The right foot of a museum robot is a metal sole with a rib on it. It needs a shoe in two halves that can be fitted round the finished ankle. This part is the half toward the other foot.

Datum: on the deck, under the ankle axis, in the leg's middle plane (mm).

- The sole is 6 thick and reaches 62 to this side, 178 forward and 60 back.
- The rib's face is 3 from the middle plane. M4 screws from the outer half stand 5 out of it at 112 forward, 20 up, and at 62 forward, 32 up.
- A third screw, 54 back and 40 up, comes straight from the outer half; it stands 5 out of a face 3 beyond the middle plane.
- The outer half's edge ends at the middle plane, hollowed inside for 3, with 1.35 left.
- A fixed ankle cover of radius 52 has its axis 76 up.
- The other foot begins 167 away.

It carries no load. Indoors, 5 a year.

The leg rises out of the shoe and the sole lies inside it, so the shell is open below and behind the instep. It starts 1 mm above the deck and ends 84 mm up, with a closed roof over the toes.

Powder printing in PA12 gives the swelling toe and the inner posts without a mould. The wall is 3 mm, filled and painted.

Two 14 mm posts bear on the rib. Behind the ankle there is no rib, so a lug crosses the middle plane by 3 mm and meets the outer half directly. All three take 6 mm threaded inserts in 5 mm holes, 8 deep.

A tongue 3 mm long and 1.35 thick slips under the outer half's lip with 0.3 of play. The roof ends 55 forward of the ankle axis, 3 mm clear of the ankle cover. The inner side swells to 77 mm, well outside the sole and far from the other foot.

The model, in CadQuery:

```python
"""Shoe inner.

z = 0 on the deck, x = 0 in the leg's middle plane, +x toward the other foot. Forward is -y, and y = 0 lies 8 behind the ankle axis.
"""

import math
import cadquery as cq

PLATE_T = 6
RIB_POSTS = [(-120, 20), (-70, 32)]
WALL = 3
POST_D = 14
INSERT_D = 5
INSERT_L = 6
LAP, LAP_PLAY = 3, 0.3  # at each seam the inner half of one wall laps under the outer half of the other
SHOE_ROWS = [(-216, -27, 75, 16), (-160, -32, 76, 41), (-125, -41, 77, 56), (-90, -52, 77, 73), (-63, -61, 77, 88), (-20, -67, 77, 110), (62, -66, 76, 124)]  # y, x from, x to, height
SHOE_TOP = 84
SHOE_LUGS = [(46, 40)]  # LUGS join the two halves directly


def section(y, x0, x1, h, n=6):
    """A superellipse across Y."""
    x, half, edges = (x0 + x1) / 2, (x1 - x0) / 2, []
    turns = [k * math.pi / 400 for k in range(401)]
    rise = [abs(math.sin(t)) ** (2 / n) if 0 < k < 400 else 0 for k, t in enumerate(turns)]
    for high in (h, -h):
        fine = [cq.Vector(x - half * math.copysign(abs(math.cos(t)) ** (2 / n), math.cos(t)), y, high * r) for t, r in zip(turns, rise)]
        run = [0]
        for a, b in zip(fine, fine[1:]):
            run.append(run[-1] + (b - a).Length)
        points, i = [fine[0]], 0
        for k in range(1, 12):
            s = run[-1] * k / 12
            while run[i + 1] <= s:
                i += 1
            points.append(fine[i] + (fine[i + 1] - fine[i]) * ((s - run[i]) / (run[i + 1] - run[i])))
        points.append(fine[-1])
        ways = [cq.Vector(0, 0, math.copysign(run[-1] / 12, way * high)) for way in (1, -1)]
        edges.append(cq.Edge.makeSpline(points, tangents=ways, parameters=list(range(13)), scale=False))
    return cq.Wire.assembleEdges(edges)


def rounded(row, following, depth):
    """Rows that close an end over depth: a "barrel" whose height runs on to the following row's."""
    y, x0, x1, h = row
    x, out = (x0 + x1) / 2, []
    for f in (0.06, 0.2, 0.3, 0.4, 0.5, 0.6, 0.7, 0.8, 0.87, 0.93, 0.97, 0.99, 1):
        along = depth * (1 - math.sqrt(1 - f * f))
        out.append((y + along, x + (x0 - x) * f, x + (x1 - x) * f, h + (following[3] - h) * along / (following[0] - y)))
    return out


def even(rows):
    """Rows at even steps, on curves that pass through the given ones and never overshoot them."""
    steps = [math.hypot(b[0] - a[0], max(abs(v - u) for u, v in zip(a[1:], b[1:]))) for a, b in zip(rows, rows[1:])]
    rates = [[(v - u) / h for u, v in zip(a, b)] for a, b, h in zip(rows, rows[1:], steps)]
    slopes = [rates[0], *([2 * p * q / (p + q) if p * q > 0 else 0 for p, q in zip(a, b)] for a, b in zip(rates, rates[1:])), rates[-1]]
    out, count = [], min(max(round(sum(steps) / 12), 12), 40)
    for i in range(count):
        s, k = i * sum(steps) / (count - 1), 0
        while k < len(steps) - 1 and s > steps[k]:
            s, k = s - steps[k], k + 1
        t, h = s / steps[k], steps[k]
        out.append([(1 + 2 * t) * (1 - t) ** 2 * a + t * (1 - t) ** 2 * h * p + t * t * (3 - 2 * t) * b + t * t * (t - 1) * h * q for a, b, p, q in zip(rows[k], rows[k + 1], slopes[k], slopes[k + 1])])
    return out


def body(rows, wall, start, end):
    """A smooth solid through rows (y, x0, x1, height), closed over start and end. With wall: the room inside it."""
    if wall:
        near = [(rows[max(k - 1, 0)], rows[min(k + 1, len(rows) - 1)]) for k in range(len(rows))]
        rows = [
            (r[0], *(r[i] + inward * wall * math.hypot(1, (b[i] - a[i]) / (b[0] - a[0])) for i, inward in ((1, 1), (2, -1), (3, -1))))
            for r, (a, b) in zip(rows, near)
        ]
    for way, depth in ((1, start), (-1, end)):
        first, *rest = rows[::way]
        first = (first[0] + way * wall, *first[1:])
        rows = (rounded(first, rest[0], way * (depth - wall)) + rest)[::way]
    return cq.Solid.makeLoft([section(*r) for r in even(rows)])


def shoe_form(depth):
    """The shoe's body, so far under its skin."""
    above = cq.Workplane("XY", origin=(-100, -263, SHOE_TOP - depth)).box(200, 200, 60, centered=False)
    return cq.Workplane(obj=body(SHOE_ROWS, depth, 44, 56)).cut(above)


# The room in the shell, less the posts that reach in from its side to the frame, and the lugs that cross it
posts = cq.Workplane("YZ", origin=(PLATE_T / 2, 0, 0)).pushPoints(RIB_POSTS).circle(POST_D / 2).extrude(90)
lugs = cq.Workplane("YZ", origin=(-90, 0, 0)).pushPoints(SHOE_LUGS).circle(POST_D / 2).extrude(180)
room = shoe_form(WALL).cut(posts).cut(lugs)

# Open above and below
side = cq.Workplane("XY", origin=(-LAP, -300, 1)).box(200, 600, SHOE_TOP - 1, centered=False)
half = shoe_form(0).intersect(side).cut(room)

# Only the inner half of the wall runs on beyond the seam
slab = cq.Workplane("XY", origin=(-(LAP + 1), -300, -300)).box(LAP + 1, 600, 600, centered=False)
half = half.cut(slab.cut(shoe_form((WALL + LAP_PLAY) / 2)))

for points, w in ((RIB_POSTS, PLATE_T / 2), (SHOE_LUGS, -LAP)):
    half = half.cut(cq.Workplane("YZ", origin=(w, 0, 0)).pushPoints(points).circle(INSERT_D / 2).extrude(INSERT_L + 2))

result = half
```
